We need the right-hand guide rail of a hot-swap drive tray. Take x from the tray's centreline, y from the back of its front cage and z from its underside, in mm.

The bay's guide has its face at x 53.1 and takes an edge from z 0.4 to 19.3. Its ceiling drops the edge to z 16.3 behind y 138.5 and to 10.6 behind y 151; the rail ends at y 164. The drive's flank is at x 50.8, and its front comes as near as y 2.5. The pan's wall fills x 51.0 to 51.6, up to z 10.7, and 8.8 behind y 139, ending at y 155.6.

Screw heads must lie flush: 6-32, 7.1 x 82°, at z 7.2, y 19.4, 33.9, 121, 135.5; M3, 6.3 x 90°, at z 3.85, y 58.9, 73.4, 135.5, 150. Two rivets, 2 mm with 3.8 heads and a grip of 1.8 from x 51, sit at z 5.7, y 27 and 143.

The cage's 0.6 plate has a 3.4 hole at x 47.4, z 16.5, and pulls up to 300 N there. Quantity: 300,000 a year.

Only 2.3 mm lies between drive and guide, and flush countersinks have to fit in it. Die-cast zinc gives them straight from the tool.

The outer face is at x 52.8, 0.3 clear of the guide. Above the pan's wall the rail is 1.8 thick; over the wall a seat leaves 1.2. A 6-32 head's cone is still 5.0 wide at that depth, so the holes are 5.2 and the head bears on the rail. At y 135.5 the M3 hole runs into the 6-32 hole, because their centres are only 3.35 apart; the M3 head there has less to bear on.

The rear end steps down with the guide.

A foot, 1.7 thick, starts at z 11, just above the pan's wall, and turns inward behind the cage. With 300 N at 2.8 mm from the fillet, the foot sees about 210 MPa. The rail's wall behind the foot sees more: it is only 1.8 thick and its middle is 4.5 mm from the pull, which makes about 300 MPa in bending and 20 in tension. A common zinc alloy, with a yield of about 220, would give way there from about 205 N, and drive and guide leave no room to thicken the wall. So the rail is cast in ZA-27, which yields at about 370 and needs a cold-chamber machine.

But ZA-27 stretches only about 2% before it breaks, and a stud cast in it would crack when peened. So a 3.2 steel rivet joins foot and cage. It goes from the rear through a 3.4 hole in the foot, which a slide cores from the front, and its tail is spun over in the cage's hole, so that the shank hardly swells in the foot. Its head is flat, 4.6 x 0.5, because a countersunk one would leave only 0.1 at the foot's end. The head reaches y 2.2, 0.3 clear of the drive.

The part in CadQuery (millimetres):

```python
"""Right rail, die-cast in ZA-27."""

import cadquery as cq

SHEET = 0.6
FILM_T = 0.25
INSIDE = 51  # half the room for a drive 101.6 wide (SFF-8301)
WALL_X, WALL_H, WALL_LOW = INSIDE + SHEET, 10.7, 8.8
WALL_FRONT = 0.2
WALL_STEP = 139
REAR_RIGHT = 155.6
DRIVE_END, INTERPOSER, DRIVE_Z = 164, 14.5, SHEET + FILM_T
DRIVE_SINK, DRIVE_CONE = 7.1, 82  # a 6-32 x 3/16 flat head (ASME B18.6.3) lies flush
SMALL_D, SMALL_SINK = 4, 6.3  # and so does an M3 countersunk head (ISO 7046)
WALL_HOLE = {-1: 4.3, 1: 5.2}  # the right rail is so thin that the head's cone reaches into the pan's wall
HOLE_Z = DRIVE_Z + 6.35
DRIVE_HOLES = [(DRIVE_END - shift - 28.5 - span, HOLE_Z) for shift in (0, INTERPOSER) for span in (0, 101.6)]
SMALL_HOLES = [(DRIVE_END - shift - end, DRIVE_Z + 3) for shift in (0, INTERPOSER) for end in (14, 90.6)]
RIGHT_FACE = 52.8
RAIL_TOP = 19.3
RIGHT_LOW = 0.4
RAIL_DRAFT = 1
RAIL_STEPS = [(138.5, 16.3), (151, 10.6)]
FIELD, FIELD_AT, FIELD_DEPTH = (27, 4.5), (82.5, 15), 0.25  # for the part number
EJECTOR_D, EJECTOR_DEPTH, EJECTORS = 5.5, 0.1, [(20, 15), (55, 15), (108, 15), (147, 12.6)]
RAIL_PLAY = 0.2
TIP_SLOT, TIP_SLOT_Y, TIP_SLOT_Z = (3.8, 0.8), 159.2, {-1: (6.8, 18), 1: (3.5, 8.2)}
RIVETS = {-1: [(42.8, HOLE_Z), (112, HOLE_Z)], 1: [(27, 5.7), (143, 5.7)]}
RIVET_HOLE = 2.1
RIVET_HEAD = 3.8
FOOT_T = 1.7  # leaves room for the rivet's flat head, 0.5 thick, in front of the drive
FOOT_END = 45
FOOT_R = 0.8
FOOT_LOW = {-1: 6, 1: 11}
FOOT_HOLE_X = 47.4
FOOT_HOLE_Z = 16.5
FOOT_HOLE = 3.4  # for a 3.2 steel rivet to the cage


def rounded(corners):
    """A sketch through corners (u, v) or (u, v, radius)."""
    points = [c[:2] for c in corners]
    sketch = cq.Sketch().polygon(points + points[:1])
    for u, v, radius in (c for c in corners if len(c) == 3):
        sketch = sketch.reset().vertices(cq.selectors.NearestToPointSelector((u, v, 0))).fillet(radius)
    return sketch.reset()


def box(u0, u1, v0, v1):
    return [(u0, v0), (u1, v0), (u1, v1), (u0, v1)]


def drafted(outline, parting, *faces, taper=RAIL_DRAFT):
    """Draws an outline (y, z) from the die's parting to each of the faces, all given by their x."""
    plane = cq.Workplane("YZ", origin=(parting, 0, 0))
    part = plane
    for x in faces:
        part = part.copyWorkplane(plane).placeSketch(rounded(outline)).extrude(x - parting, taper=taper)
    return part


def centred(u, v, length, height):
    return box(u - length / 2, u + length / 2, v - height / 2, v + height / 2)


def foot():
    """The rail's foot, from the wall inward, with a fillet to the rail's inner face and the hole for its rivet."""
    profile = rounded([(WALL_X, 0), (FOOT_END, 0), (FOOT_END, FOOT_T - 0.1), (INSIDE, FOOT_T, FOOT_R),
                       (INSIDE, 2 * FOOT_T), (WALL_X, 2 * FOOT_T)])
    hole = cq.Workplane("XZ", origin=(FOOT_HOLE_X, 0, FOOT_HOLE_Z)).circle(FOOT_HOLE / 2).extrude(FOOT_T, both=True)
    return (
        drafted(box(-1, 2 * FOOT_T, FOOT_LOW[1], RAIL_TOP), WALL_X, FOOT_END)
        .intersect(cq.Workplane("XY").placeSketch(profile).extrude(RAIL_TOP + 1, both=True))
        .cut(hole)
    )


inner = cq.Workplane("YZ", origin=(INSIDE, 0, 0))
outer = cq.Workplane("YZ", origin=(RIGHT_FACE, 0, 0))
(y1, z1), (y2, z2) = RAIL_STEPS
rail = drafted([(WALL_FRONT, RIGHT_LOW), (DRIVE_END - 2.5, RIGHT_LOW, 1), (DRIVE_END, RIGHT_LOW + 2.5, 1), (DRIVE_END, z2, 0.5), (y2, z2, 0.5),
                (y2, z1, 0.5), (y1, z1, 0.5), (y1, RAIL_TOP, 0.5), (WALL_FRONT, RAIL_TOP)], WALL_X, INSIDE, RIGHT_FACE)

high, low = WALL_H + RAIL_PLAY, WALL_LOW + RAIL_PLAY
rail = rail.cut(
    drafted([(0, 0), (REAR_RIGHT + 1, 0), (REAR_RIGHT + 1, low), (WALL_STEP + RAIL_PLAY, low), (WALL_STEP - 1 + RAIL_PLAY, high), (0, high)],
            WALL_X, INSIDE, taper=-RAIL_DRAFT)
)  # seat of the pan's wall
for z in TIP_SLOT_Z[1]:
    rail = rail.cut(drafted(centred(TIP_SLOT_Y, z, *TIP_SLOT), WALL_X, INSIDE, RIGHT_FACE, taper=-RAIL_DRAFT))

rail = (
    rail.copyWorkplane(inner)
    .pushPoints([FIELD_AT])
    .slot2D(*FIELD)
    .cutBlind(FIELD_DEPTH)
    .copyWorkplane(inner)
    .pushPoints(EJECTORS)
    .circle(EJECTOR_D / 2)
    .cutBlind(EJECTOR_DEPTH)
    .copyWorkplane(outer)
    .pushPoints(DRIVE_HOLES)
    .cskHole(WALL_HOLE[1], DRIVE_SINK, DRIVE_CONE)
    .copyWorkplane(outer)
    .pushPoints(SMALL_HOLES)
    .cskHole(SMALL_D + RAIL_PLAY, SMALL_SINK, 90)
    .copyWorkplane(outer)
    .pushPoints(RIVETS[1])
    .cskHole(RIVET_HOLE, RIVET_HEAD, 90)
    .union(foot())
)

result = rail
```
